- Outer wall of a walking robot's left thigh. Datum: x from the robot's middle, y backward, z above ground.
- Hip drive, axis y 0, z 785: 108 mm nose, 154 mm flange seating at x 150, six M5 screws on a 145 circle.
- Knee: 20 mm axle at y 15, z 355; a shim bears at x 140.55. Shin parts sweep 75 mm round it, out to x 141.5. A pin with a 16 mm head enters at y −6, z 400.
- Two webs end at x 139. One starts at y 14, z 490, leans 9.5° back: M5 at 10, 68, 126, 184 along it, 6 mm dowels at 26, 160. One starts at y −66, z 620, leans 3.7° forward: M5 at 9, 44, 80, 116, dowel at 26.
- Cover, at x 150: M3 at (y, z) −48, 660; 22, 660; −8, 450. Cable grommet, hole 9: 14, 703.
- Peaks: 206 N m at the hip, 5.5 kN along the thigh at the knee.
- 50 yearly.

The webs and the drive's flange fix both faces, so the plate is 11 mm thick. I mill it from 7075, because it needs pockets and true bores and fifty a year do not pay for a forging die.

The top end is round with a 77 mm radius, the same as the flange, and the M5 threads run through the full 11 mm. The heads of the web screws sink flush.

Toward the knee the shin would rub, so below z 439 the inner face steps back 3 mm to x 142. A 27 mm boss stands up again round the axle to meet the shim at 140.55. The end has an 18 mm radius. Through the bore about 138 mm² remain, and 5.5 kN gives 40 MPa.

Between z 478 and 615 a pocket 8 mm deep saves weight and leaves a 3 mm floor. A 17 mm hole lets the rod's pin through. The dowel holes are made to fit, since they line this knee bore up with the one opposite.

CAD program (build123d, mm):

```python
"""Outer thigh plate left."""

import functools
import math
from dataclasses import dataclass
from build123d import *

X, Y, Z = Vector(1, 0, 0), Vector(0, 1, 0), Vector(0, 0, 1)


def polar(radius, angle):
    return radius * math.cos(math.radians(angle)), radius * math.sin(math.radians(angle))


def seat(origin, back, clock):
    """The place of a drive: middle of its output face, the way to its cover, the way to its dowel."""
    return Plane(origin, x_dir=clock, z_dir=back).location


KNEE_Y, KNEE_Z = 15, 355
LEG_X = 113  # middle of shin and foot
KNEE_DRIVE_X, KNEE_DRIVE_Z = 95, 745
HIP_PITCH_X, HIP_PITCH_Z = 128, 785
METRIC = {2: (0.4, 2.4, 3.8, 1.3, 4.3), 2.5: (0.45, 2.9, 4.5, 1.6, 5.2), 3: (0.5, 3.4, 5.5, 2, 6.5), 4: (0.7, 4.5, 7, 2.8, 7.6),
          5: (0.8, 5.5, 8.5, 3.5, 9.2), 6: (1, 6.6, 10, 4, 11), 8: (1.25, 9, 13, 5, 14), 10: (1.5, 11, 16, 6, 17)}
LENGTHS = (4, 5, 6, 8, 10, 12, 14, 16, 18, 20, 22, 25, 30, 35, 40, 45, 50, 55)
TAPPING_L = 13
TAPPING_PILOT = 2.3
LEAD_IN = 0.4  # chamfer on seats and spigots
SNUG = 0.02  # on diameter: play of a gear's pilot, and of a bearing ring that slides or is bonded


@dataclass(frozen=True)
class Connector:
    name: str
    w: float
    length: float
    socket_h: float
    plug_h: float
    amps: int  # for good; twice that for ten seconds


@dataclass(frozen=True)
class Board:
    name: str
    d: float
    bore: float  # for the cable tube
    pcd: float  # two M2.5
    plug: Connector
    socket_r: float
    t: float = 1.6
    film: float = 0.5
    room: float = 4  # for its parts
    lid: float = 3.9

    screws = property(lambda b: bolt_circle(b.pcd, 2, 0, 90))
    pilot = property(lambda b: b.d + 1)  # centres the cover on the motor housing
    window_r = property(lambda b: b.socket_r - b.plug.w / 2 - 1)
    leads = property(lambda b: Vector(*polar(b.d / 2 - 6.5, 135)))  # where phases and brake come up
    brake_leads = property(lambda b: b.leads - X * 2.6)


@dataclass(frozen=True)
class Bearing:
    name: str
    bore: float
    d: float
    w: float
    grams: float = 0

    seat = property(lambda b: b.d + SNUG)


@dataclass(frozen=True)
class Spindle:
    """What two or three sizes of drive share along their axis."""
    name: str
    front: Bearing
    rear: Bearing
    neck: float  # passes the reducer's output
    seat: float  # of the wave generator or sun, and of the brake disc
    tube_d: float
    pilot: float  # on the output face

    land = property(lambda s: s.seat + 2)  # under the shaft seal
    tube_bore = property(lambda s: s.tube_d - 1)
    thread = property(lambda s: s.rear.bore - 1)  # for the rotor's encoder hub


@dataclass(frozen=True)
class WaveSet:
    """The faces of a strain wave cup set as it is sold; its wave generator is the rigid plug, bored for the shaft."""
    name: str
    boss_d: float
    boss_t: float
    wall: float  # of the cup and its diaphragm
    od: float  # of the circular spline, which has twelve holes
    pcd: float
    m: float


@dataclass(frozen=True)
class Drive:
    name: str
    spindle: Spindle
    board: Board
    rating: tuple  # N m for good (motor x ratio x 0.7 strain wave, 0.93 planetary) and for a moment, degrees a second
    hub_d: float
    hub_t: float
    out_pcd: float
    out_m: float
    dowel: float
    gear_pcd: float
    gear_m: float
    gear_count: int
    gear_pilot: float  # bore of the flexspline or carrier
    roller: tuple  # crossed roller bearing: bore, outside, width, rollers' circle, grams
    ratio: int
    wave: WaveSet  # None for a planetary set
    gear_d: float
    gear_l: float
    gear_grams: float
    ring_t: float
    od: float
    pcd: float
    m: float
    tie: tuple  # two screws that keep a loose drive together: size, length, bite
    body_d: float
    flange_t: float
    motor: tuple  # stator outside, stack, length over windings, stator bore, rotor bore, bare rim, N m, grams
    brake: tuple  # diameter, length, N m, grams
    nose: tuple = None  # diameter and end of a slim front, where the drive is mounted from the front
    sunk: float = 1.5  # how far the clamp ring or planet carrier reaches into the output bearing
    coil_gap: float = 2  # from the reducer to the windings
    dowel_l: float = 6

    gear_z = property(lambda d: d.hub_t + d.roller[2])
    base_z = property(lambda d: d.gear_z - d.sunk)  # where the hub ends
    cup_z = property(lambda d: d.gear_z + CLAMP_T + CLAMP_LAND if d.wave else d.gear_z)
    front_z = property(lambda d: d.base_z + (-GEAR_GAP if d.wave else PILOT_H) - d.spindle.front.w)  # the rotor's floating bearing
    motor_z = property(lambda d: d.cup_z + d.gear_l)
    teeth_end = property(lambda d: d.motor_z - GEAR_GAP)
    input_z = property(lambda d: d.teeth_end - (d.ring_t if d.wave else PLANET_WIDTHS[1]))
    ring_z = property(lambda d: d.motor_z - d.ring_t)
    joint_z = property(lambda d: d.ring_z - 2.5 * d.wave.m if d.wave else d.ring_z)  # where the bearing housing ends
    flange_z = property(lambda d: d.motor_z + GREASE_WALL_T if d.wave else d.motor_z)  # where the motor housing seats
    flange_d = property(lambda d: d.od + 2 if d.wave else d.od)
    mount_z = property(lambda d: d.motor_z + d.flange_t)
    grease_wall_d = property(lambda d: d.wave.od if d.wave else round(d.gear_d) + 6)
    overhang = property(lambda d: (d.motor[2] - d.motor[1]) / 2)
    stack_z = property(lambda d: d.motor_z + d.overhang + d.coil_gap)
    rotor_z = property(lambda d: d.stack_z - 1)
    wall_z = property(lambda d: max(d.stack_z + d.motor[1] + d.overhang + 1, d.rotor_z + DRUM_W + 0.5 + d.brake[1]))
    bearing_end = property(lambda d: d.wall_z + d.spindle.rear.w)
    back_z = property(lambda d: d.bearing_end + MAGNET_FOOT + MAGNET_T + READ_H - d.board.film)
    board_top = property(lambda d: d.back_z + d.board.film + d.board.t)
    tube_end = property(lambda d: d.board_top + READ_H + TUBE_GRIP)
    length = property(lambda d: d.board_top + d.board.room + d.board.lid)
    dowel_depth = property(lambda d: d.dowel_l / 2 + 2)
    dowels = property(lambda d: bolt_circle(d.out_pcd, 1, 0) if d.wave else bolt_circle(d.out_pcd + 2, DRIVE_SCREWS, 0))


LEG_PLUG = Connector("Leg", 8, 18, 5, 4.6, 40)
LARGE_BOARD = Board("Large", 72, 12, 63, LEG_PLUG, 30)
STOUT = Spindle("Large", Bearing("BEARING 6801", 12, 21, 5), Bearing("BEARING 6802", 15, 24, 5), neck=14, seat=17, tube_d=10, pilot=20)
LEG = Drive("Leg drive", STOUT, LARGE_BOARD, (72, 206, 390), hub_d=83, hub_t=5, out_pcd=58, out_m=6, dowel=6, gear_pcd=40, gear_m=6, gear_count=6, gear_pilot=28,
            roller=(70, 100, 13, 84.2, 350), ratio=25, wave=None, gear_d=89.6, gear_l=19.5, gear_grams=1100, ring_t=4,
            od=154, pcd=145, m=5, tie=(3, 14, 3), body_d=136, flange_t=5, motor=(130, 12, 22, 100, 84, 3, 3.1, 900), brake=(72, 14, 3.2, 340), nose=(108, 22), sunk=6, coil_gap=1, dowel_l=12)
DRIVE_SCREWS = 6
PLANET_WIDTHS = (9, 4)
GEAR_GAP = 0.5
PILOT_H = 2
DRUM_W = 4
CLAMP_T = 1.5
CLAMP_LAND = 0.5
GREASE_WALL_T = 1.2
MAGNET_T = 1.2
MAGNET_FOOT = 1.5
READ_H = 1.4
TUBE_GRIP = 4.1
THIGH_PLATE_T, THIGH_FLOOR, KNEE_RELIEF, KNEE_RELIEF_R = 11, 3, 3, 84
OUTER_PLATE_X, INNER_PLATE_X = HIP_PITCH_X + LEG.nose[1] - THIGH_PLATE_T, KNEE_DRIVE_X - LEG.nose[1] + THIGH_PLATE_T  # the faces toward each other
WEBS = {"Thigh web": ((14, 490), 9.5, 12, 205, (10, 68, 126, 184)), "Thigh brace": ((-66, 620), -3.7, 10, 125, (9, 44, 80, 116))}
WEB_DOWELS = {"Thigh web": (26, 160), "Thigh brace": (26,)}
WEB_AT = {name: Pos(0, *foot) * Rot(-lean, 0, 0) for name, (foot, lean, *_) in WEBS.items()}
KNEE_CRANK = 50
KNEE_CRANK_LEAN = 25
KNEE_LEVER = Vector(0, *polar(KNEE_CRANK, 90 + KNEE_CRANK_LEAN))
KNEE_PIN_HEAD = 16
KNEE_AXLE = 20
KNEE_BOSS = 27
KNEE_SHIM_T = 0.5
KNEE_PLAY = 0.1
FORK_HALF = 27
CABLE_WAY = 9
HIP_WAY = (14, 703)
KNEE_WAYS = [(22, 665), (6, 663)]
POST_D = 9.5
HIP_PITCH_AT = seat((HIP_PITCH_X, 0, HIP_PITCH_Z), X, -Z)
KNEE_DRIVE_AT = seat((KNEE_DRIVE_X, 0, KNEE_DRIVE_Z), -X, KNEE_LEVER)
ADD = Mode.ADD
CUT = Mode.SUBTRACT
FAR = 400  # past any piece


def across(axis, at):
    """The sketch plane square to an axis: (y, z) on x, (x, z) on y, (x, y) on z."""
    return {"x": Plane.YZ.offset(at), "y": Plane.XZ.offset(-at), "z": Plane.XY.offset(at)}[axis]


def bolt_circle(pcd, count, z, start=0):
    return [Vector(*polar(pcd / 2, start + 360 * k / count), z) for k in range(count)]


def image(v):
    return Vector(-v.X, v.Y, v.Z)


def spot(at, point):
    return (at * Pos(Vector(point))).position


def heading(at, way):
    return spot(at, way) - at.position


def chain(bends):
    """A closed wire through bends (start, middle, end), joined by straight lines."""
    edges = []
    for (a, mid, b), following in zip(bends, bends[1:] + bends[:1]):
        if (b - a).length > 1e-6:
            edges.append(Edge.make_three_point_arc(a, mid, b))
        if (following[0] - b).length > 1e-6:
            edges.append(Edge.make_line(b, following[0]))
    return Wire(edges)


def outline(corners):
    """A closed outline through corners (u, v) or (u, v, radius)."""
    bends, points = [], [Vector(*c[:2]) for c in corners]
    for k, (c, p) in enumerate(zip(corners, points)):
        a, b = (points[k - 1] - p).normalized(), (points[(k + 1) % len(points)] - p).normalized()
        if len(c) < 3:
            bends.append((p, p, p))
            continue
        half = math.radians(a.get_angle(b)) / 2
        bends.append((p + a * (c[2] / math.tan(half)), p + (a + b).normalized() * (c[2] / math.sin(half) - c[2]), p + b * (c[2] / math.tan(half))))
    return chain(bends)


def belt(circles):
    """The outline that a belt takes anticlockwise round circles (u, v, radius); a negative radius is a hollow."""
    normals = []
    for (u0, v0, r0), (u1, v1, r1) in zip(circles, circles[1:] + circles[:1]):
        normals.append(math.degrees(math.atan2(v1 - v0, u1 - u0) - math.acos((r0 - r1) / math.hypot(u1 - u0, v1 - v0))))
    bends = []
    for k, (u, v, r) in enumerate(circles):
        a, b = normals[k - 1], normals[k]
        turn = (b - a) % 360 if r > 0 else -((a - b) % 360)
        bends.append(tuple(Vector(u, v) + Vector(*polar(r, a + turn * f)) for f in (0, 0.5, 1)))
    return chain(bends)


def oblong(u0, u1, v0, v1, radius=0):
    return outline([(u, v, radius) if radius else (u, v) for u, v in ((u0, v0), (u1, v0), (u1, v1), (u0, v1))])


def slab(axis, low, high, wire, mode=ADD):
    """Extrudes an outline along an axis."""
    extrude(across(axis, low) * Face(wire), high - low, dir={"x": X, "y": Y, "z": Z}[axis], mode=mode)


def bosses(points, way, d, length, mode=ADD):
    with Locations(*[Plane(Vector(p), z_dir=way).location for p in points]):
        Cylinder(d / 2, length, align=(Align.CENTER, Align.CENTER, Align.MIN), mode=mode)


def holes(points, way, d, depth):
    bosses(points, way, d, depth, CUT)


def lead_in(point, way, d):
    with Locations(Plane(point, z_dir=way).location):
        Cone(d / 2 + LEAD_IN, d / 2, LEAD_IN, align=(Align.CENTER, Align.CENTER, Align.MIN), mode=CUT)


def blind_threads(points, way, m, depth):
    holes(points, way, m, depth)
    holes(points, way, m - METRIC[m][0], depth + 2 * METRIC[m][0])


@dataclass
class Screws:
    """A set of like screws: where their heads bear, the way they point, what they pass, and how far they may bite."""
    m: float
    seats: list
    way: Vector
    grip: float
    bite: float
    sink: float = 0
    kind: str = "ISO4762"

    length = property(lambda s: TAPPING_L if s.kind == "TAPPING" else max(n for n in LENGTHS if n <= s.grip + s.bite + 1e-6))
    mouths = property(lambda s: [Vector(p) + s.way * s.grip for p in s.seats])
    name = property(lambda s: {"ISO4762": f"Screw M{s.m}x{s.length}", "DIN7984": f"Low screw M{s.m}x{s.length}", "TAPPING": "Shell screw"}[s.kind])

    def at(self, place):
        return Screws(self.m, [spot(place, p) for p in self.seats], heading(place, self.way), self.grip, self.bite, self.sink, self.kind)

    def mirrored(self):
        return Screws(self.m, [image(p) for p in self.seats], image(self.way), self.grip, self.bite, self.sink, self.kind)

    def clear(self):
        """Clearance holes and counterbores."""
        holes(self.seats, self.way, METRIC[self.m][1], self.grip)
        if self.sink:
            holes(self.seats, -self.way, METRIC[self.m][4], self.sink)

    def tap(self, through=0):
        if self.kind == "TAPPING":
            holes(self.mouths, self.way, TAPPING_PILOT, self.length - self.grip + 1)
        elif through:
            holes(self.mouths, self.way, self.m, through)
        else:
            blind_threads(self.mouths, self.way, self.m, self.length - self.grip + 2 * METRIC[self.m][0])

    def posts(self, behind=FAR, ahead=0):
        """Pillars in a shell, which run from the joint face to its wall."""
        return [Solid.make_cylinder(POST_D / 2, behind + ahead, Plane(p - self.way * behind, z_dir=self.way)) for p in self.mouths]


def mount_screws(d, thick):
    """Clamp both housings, and the spline carrier or ring gear between them, to a frame of that thickness."""
    if d.nose:
        return Screws(d.m, bolt_circle(d.pcd, DRIVE_SCREWS, d.mount_z, 30), -Z, d.mount_z - d.nose[1], thick)
    return Screws(d.m, bolt_circle(d.pcd, DRIVE_SCREWS, d.mount_z + thick, 30), -Z, thick + d.mount_z - d.joint_z, 1.5 * d.m + 5)


def drive_seat(d, at, thick):
    """In a frame: the bore that centres a drive, and its bolt circle."""
    screws = mount_screws(d, thick).at(at)
    bore, z, way = (*d.nose, -Z) if d.nose else (d.body_d, d.mount_z, Z)
    holes([spot(at, (0, 0, z))], heading(at, way), bore, thick)
    lead_in(spot(at, (0, 0, z)), heading(at, way), bore)
    if d.nose:
        screws.tap(thick)
    else:
        holes(screws.seats, screws.way, METRIC[d.m][1], thick)


def web_screws(name, outer):
    """Through a thigh plate into the edge of a web; none lies under the knee drive's flange."""
    x, way = (OUTER_PLATE_X + 6, -X) if outer else (INNER_PLATE_X - 6, X)
    seats = [spot(WEB_AT[name], (x, 0, along)) for along in WEBS[name][4]]
    return Screws(5, [p for p in seats if outer or math.hypot(p.Y, p.Z - KNEE_DRIVE_Z) > LEG.od / 2 + 5], way, 6, 10, THIGH_PLATE_T - 6)


def web_dowels(name, outer):
    return [spot(WEB_AT[name], (OUTER_PLATE_X if outer else INNER_PLATE_X, 0, along)) for along in WEB_DOWELS[name]]


def shell_screws(mouths, way, kind="ISO4762", grip=3):
    """M3 or thread-forming screws, sunk in pillars of a shell."""
    return Screws(3, [Vector(p) - way * grip for p in mouths], way, grip, 5, FAR / 2, kind)


THIGH_SHELL_SCREWS = shell_screws([(OUTER_PLATE_X + THIGH_PLATE_T, y, z) for y, z in ((-48, 660), (22, 660), (-8, 450))], -X)
THIGH_PANEL_SCREWS = shell_screws([(INNER_PLATE_X - THIGH_PLATE_T, y, z) for y, z in ((-46, 630), (48, 636), (-46, 540))], X)
KNEE_CHEEK_SCREWS = shell_screws([(INNER_PLATE_X - THIGH_PLATE_T, y, z) for y, z in ((-14, 462), (-6, 430))], X)


@functools.cache
def make_thigh_plate(outer):
    face, way, at = (OUTER_PLATE_X, 1, HIP_PITCH_AT) if outer else (INNER_PLATE_X, -1, KNEE_DRIVE_AT)
    knee, out = Vector(LEG_X + way * (FORK_HALF + KNEE_SHIM_T + KNEE_PLAY / 2), KNEE_Y, KNEE_Z), face + way * THIGH_PLATE_T
    front = [(-69.5, 736, 10)] if outer else []
    with BuildPart() as plate:
        slab("x", *sorted((face, out)), belt([(0, at.position.Z, LEG.od / 2), *front, (-67, 629, 10), (0, 406, 24), (KNEE_Y, KNEE_Z, 18), (226, 440, -200)]))
        slab("x", *sorted((face, out - way * THIGH_FLOOR)), outline([(-26, 478, 7), (0, 478, 7), (22, 615, 7), (-46, 615, 7)]), CUT)
        slab("x", *sorted((face, face + way * KNEE_RELIEF)), oblong(-FAR, FAR, 0, KNEE_Z + KNEE_RELIEF_R), CUT)  # shin and knee cap swing here
        bosses([knee], X * way, KNEE_BOSS, abs(out - knee.X))
        holes([knee], X * way, KNEE_AXLE, abs(out - knee.X))
        lead_in(Vector(out, KNEE_Y, KNEE_Z) if outer else knee, -X, KNEE_AXLE)
        holes([knee + KNEE_LEVER], X * way, KNEE_PIN_HEAD + 1, abs(out - knee.X))  # the rod's pin and its screw go in here
        holes([(face, *p) for p in ([HIP_WAY] if outer else KNEE_WAYS)], X * way, CABLE_WAY, THIGH_PLATE_T)
        drive_seat(LEG, at, THIGH_PLATE_T)
        for name in WEBS:
            web_screws(name, outer).clear()
            holes(web_dowels(name, outer), X * way, LEG.dowel, THIGH_PLATE_T)
        for screws in [THIGH_SHELL_SCREWS] if outer else [THIGH_PANEL_SCREWS, KNEE_CHEEK_SCREWS]:
            screws.tap(THIGH_PLATE_T)
    return plate.part


result = make_thigh_plate(True)
```
